Each video antenna of a quadcopter is a thin tube plugged into a hollow post on the camera head. The post is slit along one side for the antenna's lead, so by itself it doesn't grip. Heights are from the post's foot, in mm.
- Post: 8 in diameter, plain from 9 up to its top at 21, with a slit 1.8 wide.
- Antenna tube: 4 in diameter, loose by 0.2 in the post's bore, and standing about 85 above the post.
- The antenna must stay in through flight and light knocks, and pull out by hand before anything breaks.
- It is fitted without tools, and the antenna's cap limits access from above.
- Sun and cold; two on each craft, 600 a year.
- Our printers take no soft materials.

An elastic sleeve meets both demands: it squeezes the slit post onto the tube, and it gives way under a hard pull. Since it must be soft and can't be printed, it's moulded in TPU.

The lower bore is 7.4 mm over the 8 mm post, a stretch of 8%. It is 11.5 mm deep, so the sleeve covers the post's plain part. Above it, a lip 2 mm thick with a 3.7 mm bore grips the 4 mm tube, again stretched by 8%. Post and tube are thus held together by one piece.

The wall is 1.7 mm. The mouth is widened by 0.6 mm in radius, so that the sleeve starts over the post by hand.

The shape is round about one axis, so a plain core pin forms both bores. Slight draft lets the part leave the mould, which is parted at the open end.

The part in build123d (millimetres):

```python
"""Antenna clip."""

from functools import cache
from build123d import *

STEM_H = 21
CLIP_AT = 9.5
CLIP_D = 10.8
CLIP_H = 13.5
CLIP_BORE = 7.4
CLIP_LIP = 3.7


def outline(corners):
    """A face through corners (x, y) or (x, y, radius)."""
    with BuildSketch() as face:
        with BuildLine():
            FilletPolyline(*[c[:2] for c in corners], radius=[c[2] if len(c) > 2 else 0 for c in corners], close=True)
        make_face()
    flat = face.sketch.face()
    return flat if flat.normal_at().Z > 0 else -flat


@cache
def make_antenna_clip():
    """A soft sleeve, stretched over the slit post and the antenna's tube. Z is 0 at its open end, which sits 9.5 above the post's foot."""
    r, bore, seat, draft = CLIP_D / 2, CLIP_BORE / 2, STEM_H - CLIP_AT, 0.06
    with BuildPart() as clip:
        with BuildSketch(Plane.XZ):
            add(outline([(bore + 0.6, 0), (r + draft, 0), (r - draft, CLIP_H, 1.5), (CLIP_LIP / 2, CLIP_H), (CLIP_LIP / 2, seat), (bore - draft, seat), (bore + draft, 0.8)]))
        revolve(axis=Axis.Z)
    return clip.part


result = make_antenna_clip()
```
